- Fixed axle for a plastic roller that presses a thin sealing strip back onto its covers, in a clean room.
- Dimensions run from the roller's middle. Roller: 70 long, 8 mm bore. Ball bearings 6 x 10 x 3 sit flush in both its ends; inner rings, up to 7.3 outside, are glued to the axle and must be held apart.
- The axle ends lie in seats 6 mm wide from ±38 to ±41.4; end walls stand at ±46. M4 screws come in through those walls along the axle's line, entering 9 mm.
- Load: about 5 N from the strip; 1,470 rpm at the bearings.
- Two per slide, so 1,200 a year.

With 5 N on it, the axle is sized by its neighbours rather than by strength. The middle is 7 mm in diameter and 64 mm long, and its shoulders set the inner rings apart. At 7 mm it clears the roller's bore by 0.5 mm all round and stays within the inner rings' rims.

The journals are 5.97 mm, which leaves 0.03 mm for the retaining compound and drops into the 6 mm seats. Overall length is 91.9 mm, 0.1 under the distance between the end walls, so the axle goes in freely before the screws draw up.

Both ends are tapped M4, 10.5 mm deep for 9 mm of screw. That leaves a wall of only 1 mm, so the screws want light tightening. Stainless 303 turns and taps easily, and passivated it needs no plating that could flake.

The model, in CadQuery:

```python
"""Cap axle."""

import cadquery as cq

FINE_EDGE = 0.3
STRIP_W = 70
CAP_SEAT_Y = 46
MR106 = (6, 10, 3)  # roller bearing: bore, outside, width
GLUE_GAP, AXLE_END_PLAY = 0.03, 0.1  # inner ring on its journal; cap axle between its seats
AXLE_D = 7
PITCH = {3: 0.5, 4: 0.7, 5: 0.8, 6: 1, 8: 1.25}
TAP_DRILL = {3: 2.5, 4: 3.3, 5: 4.2, 6: 5, 8: 6.8}
DEPTH = {"rail": 11.5, "bolt": 12, "cover": 12.5, "plate": 14.5, "nut": 12, "cap": 11.5, "small": 6.5,
         "clamp": 10, "retainer": 9, "buffer": 11.5, "axle": 10.5, "post": 9.5, "grease": 8}  # tapped depths
AXLE_JOURNAL = MR106[0] - GLUE_GAP
CAP_AXLE_L = 2 * CAP_SEAT_Y - AXLE_END_PLAY


def tap(body, face, size, depth):
    """Blind threads, drilled two pitches deeper."""
    return body.faces(face).workplane().cboreHole(TAP_DRILL[size], size, depth, depth + 2 * PITCH[size])


def turned(*points):
    """Round piece from its half section (radius, z)."""
    return cq.Workplane("XZ").polyline(points).close().revolve(360, (0, 0, 0), (0, 1, 0))


def axle_blank(length):
    journal, shoulder, end = AXLE_JOURNAL / 2, STRIP_W / 2 - MR106[2], length / 2
    half = [(AXLE_D / 2, shoulder), (journal, shoulder), (journal, end - FINE_EDGE), (journal - FINE_EDGE, end), (0, end)]
    return turned(*half, *[(r, -z) for r, z in reversed(half)])


axle = axle_blank(CAP_AXLE_L)
for face in ("<Z", ">Z"):
    axle = tap(axle, face, 4, DEPTH["axle"])

result = axle
```
